A sensor board on the front of a line-following racer slides over the track at up to 4 m/s and needs a runner near each end, two in all and two a year. The board is 1.6 mm thick and leans 4° nose down. At its front edge, the datum, its top face must stay 7.8 mm above the track. The runners sit 67 mm either side of the centre line, and the board ends at 70 mm. Each carries less than 0.45 N. The track has joints between panels that the runner must ride over without catching, and the board has no holes to spare there.

The runner has to grip a bare board edge and offer the track a smooth sole. That mix of slot, slope and radii suits printing in nylon powder, and PA12 slides well. It comes out of the powder grainy, so the sole is sanded smooth before the runner is glued on.

The body is 14 mm wide and 9 mm long. Its 1.7 mm slot takes the board's edge, with 1.5 mm of material in front that meets the knocks. A lip reaches 7.5 mm back over the top face, so the glue is not the only thing holding it. The slot leaves just 0.1 mm for glue, while a board's thickness can be 0.16 mm out and a printed slot 0.2 mm or more. If it is tight, file the underside of the lip until the board slides in with slight play; leave the slot's floor alone, as it sets the board's height.

Below the board runs a ski, 6 mm wide and 17.5 mm long. Its sole rises forward at 7°, so the tip stands about 2 mm off the track and climbs a joint. It touches at the rear, on a 1.5 mm radius. The body's outer edges are rounded as well.

The model, in build123d:

```python
"""Skid. Origin in the sensor board's top face, 3 mm behind its front edge; -x points forward, and z stands square to the leaning board. The slot takes the board's front edge, and the runner lies under the board."""

import math
from build123d import *

HINGE_X = -33
HINGE_Z = 20
ARM_SLOPE = 4
ARM_RISE = 8.3
BOARD_EDGE = -255
PCB_T = 1.6
SENSOR_W = 38
SKID_X = -35
SKID_R = 4.5
SKID_W = 14
SKID_TOP = 1.5
SKID_SLOT = 1.7
SKI_ANGLE, SKI_L, SKI_R, SKI_W = 7, 16, 1.5, 6  # every sole meets a joint in the track at this angle
ARM = Pos(HINGE_X, 0, HINGE_Z) * Rot(0, -ARM_SLOPE, 0)
SENSOR = ARM * Pos(BOARD_EDGE, 0, ARM_RISE)  # on the board's top face
SKID = SENSOR * Pos(SKID_X, 0, 0)


def ski_outline(height):
    """Side view of a runner that stands on the floor. Origin on the floor under its tip."""
    with BuildSketch(mode=Mode.PRIVATE) as outline:
        with BuildLine():
            heel = CenterArc((SKI_L, SKI_R), SKI_R, 270 - SKI_ANGLE, 90 + SKI_ANGLE)
            sole = PolarLine(heel @ 0, (heel @ 0).X / math.cos(math.radians(SKI_ANGLE)), 180 - SKI_ANGLE)
            Polyline(sole @ 1, (0, height), (SKI_L + SKI_R, height), heel @ 1)
        make_face()
        fillet(outline.vertices().group_by(Axis.X)[0].sort_by(Axis.Y)[0], SKI_R)
    return outline.sketch


height = (SKID * Pos(-SKID_R, 0, 0)).position.Z
floor = Pos(-SKID_R, 0, 0) * Rot(0, ARM_SLOPE, 0) * Pos(0, 0, -height)
runner = ski_outline(height)
with BuildPart() as skid:
    with BuildSketch(Plane.XZ) as side:
        with Locations((0, SKID_TOP)):
            Rectangle(2 * SKID_R, SKID_TOP + SKID_R, align=(Align.CENTER, Align.MAX))
        fillet(side.vertices(), 1.2)
    extrude(amount=SKID_W / 2, both=True)
    fillet(skid.faces().filter_by(Axis.Y).edges(), 0.8)
    with BuildSketch(Plane(floor * Plane.XZ.location)):
        add(runner)
    extrude(amount=SKI_W / 2, both=True)
    with Locations((-SENSOR_W - SKID_X, 0, -PCB_T / 2)):
        Box(SENSOR_W, SKID_W, SKID_SLOT, align=(Align.MIN, Align.CENTER, Align.CENTER), mode=Mode.SUBTRACT)

result = skid.part
```
